In a servo, this upright spindle turns the angle sensor's magnet with the output, and an idling gear turns on it. Measured up from the underside of its ball bearing (3 x 8 x 3 mm, inner ring 4.5 mm outside), the idling gear has a 3.03 mm bore and runs from 4.6 to 8.3; the output gear has a 3.00 mm bore from 8.4 to 15.5, rests on the spindle's end, must lift off by hand and carries a 1.2 mm cross pin, a spring pin that opens to 1.25 mm, at 14.7, 0.2 mm off the axis. Below the bearing, a magnet holder with a 2.98 mm bore grips the spindle, and the magnet's top lies 1.9 mm down. At stall the bearing pushes sideways with 150 N; everything runs in grease, and 5,000 are needed a year.

The idling gear rubs on this spindle and the output gear bends it, so it is 16MnCr5, turned, case-hardened and ground.

The highest bending is where it enters the output gear, 7.2 mm above the bearing's middle: 150 N x 7.2 mm / 2.62 mm³ = 412 MPa, which the hardened steel carries.

A collar 4 mm across stands on the inner ring and holds the idling gear at its height. Below it the journal is 3.00 mm for bearing and magnet holder. Above it is 2.99 mm, so the output gear slides off by hand. The foot ends 1.6 mm below the bearing, clear of the magnet.

The slot in the top is 1.2 mm wide, 1.6 deep and 0.2 off centre, so the pin enters one way only. Its mouth is chamfered. Hardening stops below the slot, which keeps the two thin prongs tough.

The part in CadQuery (millimetres):

```python
"""Sensor spindle. Its collar stands on the lower bearing and carries the second gear; the slot takes the output gear's key pin.

Heights are the servo's: the bearing's underside is at z = 10.5. The second gear is the idling one."""

import cadquery as cq

LEAD_IN = 0.3

SECOND_PINION_Z0 = 15.1  # underside in the servo
PUSH = 0.01
RECESS_Z = 13.5
SPINDLE_D, SPINDLE_Z, SPINDLE_COLLAR_D = 3, (8.9, 26), 4
KEY_D = 1.2
KEY_OFFSET = 0.2
SLOT_DEPTH = 1.6

LOWER_BEARING_Z1 = RECESS_Z

foot, top = SPINDLE_Z
spindle = (
    cq.Workplane("XY", origin=(0, 0, foot))
    .circle(SPINDLE_D / 2)
    .extrude(LOWER_BEARING_Z1 - foot)
    .faces(">Z")
    .workplane()
    .circle(SPINDLE_COLLAR_D / 2)
    .extrude(SECOND_PINION_Z0 - LOWER_BEARING_Z1)
    .faces(">Z")
    .workplane()
    .circle((SPINDLE_D - PUSH) / 2)
    .extrude(top - SECOND_PINION_Z0)
    .faces("<Z or >Z")
    .edges()
    .chamfer(LEAD_IN)
)

side = [(KEY_D / 2, -SLOT_DEPTH), (KEY_D / 2, -LEAD_IN), (KEY_D / 2 + LEAD_IN, 0)]
slot = (
    cq.Workplane("XZ", origin=(KEY_OFFSET, 0, top))
    .polyline([*side, *((-x, z) for x, z in side[::-1])])
    .close()
    .extrude(SPINDLE_D, both=True)
)

result = spindle.cut(slot)
```
